Slack fibre in a splice drawer is wound in one long loop round two of these, 20,000 a year, with a stack of splice trays between them. Take as datum the middle of this end of the loop, 86 mm from the trays' centre. The trays end 11 mm behind the datum, and their lid is 104 mm wide; the loop's straight runs must pass outside it. Fibres may not bend tighter than 30 mm radius and must not spring off the top. Two M3 studs rise from the drawer's floor 11 mm ahead of the datum and 24 mm either side, and get washers and nuts from above. Headroom over the floor is 39 mm; use is indoors, and the only load is the fibres' own spring.

Only half a spool is needed at each end of the loop. A whole one would reach 30 mm back, and the trays are 11 mm away, so I cut it off flat 4 mm behind the datum.

What is left is two quarter turns of 30 mm radius joined by a straight, 106 mm wide overall. The straight runs therefore leave 53 mm from the centre line, 1 mm outside the lid. The radius has no margin at the floor. The 1° draft widens the part upward, so it never falls below 30 mm.

It is an ABS moulding, an open cup 25 mm high with 2 mm walls. The nuts sit inside, out of the fibres' way. Three tabs at the rim stand nearly 12 mm beyond the winding face and hold the loop down: one at the middle, and one turned 70° round each corner. They lie at the mould's parting plane, so no slides are needed.

The model, in CadQuery:

```python
"""Spool. Origin: midway between the centres of the two arcs that the fibres lie on."""

import cadquery as cq

CORNER_R = 2
M3_CLEAR = 3.4
DRAFT = 1
SPOOL_R = 30
SPOOL_W, SPOOL_H, SPOOL_WALL, SPOOL_CORNER = 106, 25, 2, 4
SPOOL_TAB, SPOOL_TAB_ANGLE, SPOOL_STUDS = (16, 14), 70, [(11, -24), (11, 24)]


def spool_outline(inset=0, z=0):
    back, front = inset - SPOOL_CORNER, SPOOL_R - inset
    end = SPOOL_W / 2 - inset
    corner_y = SPOOL_W / 2 - SPOOL_CORNER
    arc_y = SPOOL_W / 2 - SPOOL_R
    return (
        cq.Workplane("XY", origin=(0, 0, z))
        .moveTo(back, corner_y)
        .lineTo(back, -corner_y)
        .tangentArcPoint((0, -end), relative=False)
        .tangentArcPoint((front, -arc_y), relative=False)
        .lineTo(front, arc_y)
        .tangentArcPoint((0, end), relative=False)
        .tangentArcPoint((back, corner_y), relative=False)
        .close()
    )


def spool_hollow():
    return (
        spool_outline(SPOOL_WALL, SPOOL_WALL)
        .extrude(SPOOL_H - SPOOL_WALL, taper=-DRAFT)
        .faces("<Z")
        .edges()
        .fillet(SPOOL_WALL / 2)
    )


spool = spool_outline().extrude(SPOOL_H, taper=-DRAFT)

tab = (
    cq.Workplane("XY", origin=(SPOOL_R - SPOOL_CORNER, 0, SPOOL_H - SPOOL_WALL))
    .box(*SPOOL_TAB, SPOOL_WALL, centered=(False, True, False))
    .edges("|Z")
    .fillet(CORNER_R)
)
for n in (-1, 0, 1):
    spool = spool.union(
        tab.rotate((0, 0, 0), (0, 0, 1), n * SPOOL_TAB_ANGLE)
        .translate((0, n * (SPOOL_W / 2 - SPOOL_R), 0))
    )

spool = spool.cut(spool_hollow())
spool = spool.cut(
    cq.Workplane("XY").pushPoints(SPOOL_STUDS).circle(M3_CLEAR / 2).extrude(SPOOL_H)
)

result = spool
```
